- Carries the bearing in each end of an idler roller, over which conveyor belts enter a machine.
- Roller: steel tube, 50 mm outside with a 2 mm wall.
- Bearing: 6002, 15 x 32 x 9 mm, with its outer face as the datum. The tube starts 2 mm further in.
- A fixed 15 mm stub holds the inner ring and reaches 12 mm in from the datum.
- Worst load: a 50 kg belt resting near one end, 500 N.
- Speed: about 64 rpm.
- The belt must not catch on the roller's end.
- Dust, no water. 60 a year.

The cup joins a 46 mm tube bore to a 32 mm bearing, and everything must run on one axis. Turned parts do that well, and free-cutting 11SMnPb30 is strong enough for 500 N. It is zinc plated.

The bearing seat is 31.985 mm in diameter and 9 mm deep, a light press fit. Behind it the bore narrows to 26 mm. That leaves a 3 mm shoulder for the outer ring and clears the stub.

The plug is 45.8 mm in diameter, which gives retaining compound 0.1 mm a side in the tube. About 21 mm of full diameter makes 3,000 mm² of bond. The belt's weight acts across it, on a projected area of 45.8 x 21 mm, or 960 mm², and presses it with about 0.5 N/mm² on average. The inner end is tapered to enter easily.

A lip 2 mm thick stops the cup at the tube's end. At 50 mm outside it is flush with the tube, so the belt finds no step.

The part in CadQuery (millimetres):

```python
"""Roller cup."""

import cadquery as cq

BEARINGS = {"6005": (25, 32, 47, 12), "6003": (17, 22.8, 35, 10), "6002": (15, 20.4, 32, 9)}  # bore, inner ring, outside, width
FRONT_D = 50
FRONT_WALL = 2


def spin(points):
    """Revolves a profile of (radius, z) about z."""
    return cq.Workplane("XZ").polyline(points).close().revolve(360, (0, 0), (0, 1))


CUP_LIP = 2
CUP_BORE = 26
CUP_TIGHT = 0.015

_, _, outside, width = BEARINGS["6002"]
plug, seat = FRONT_D / 2 - FRONT_WALL - 0.1, (outside - CUP_TIGHT) / 2

result = spin([
    (seat, 0),
    (FRONT_D / 2, 0),
    (FRONT_D / 2, CUP_LIP),
    (plug, CUP_LIP),
    (plug, 23),
    (plug - 1, 26),
    (CUP_BORE / 2, 26),
    (CUP_BORE / 2, width),
    (seat, width),
])
```
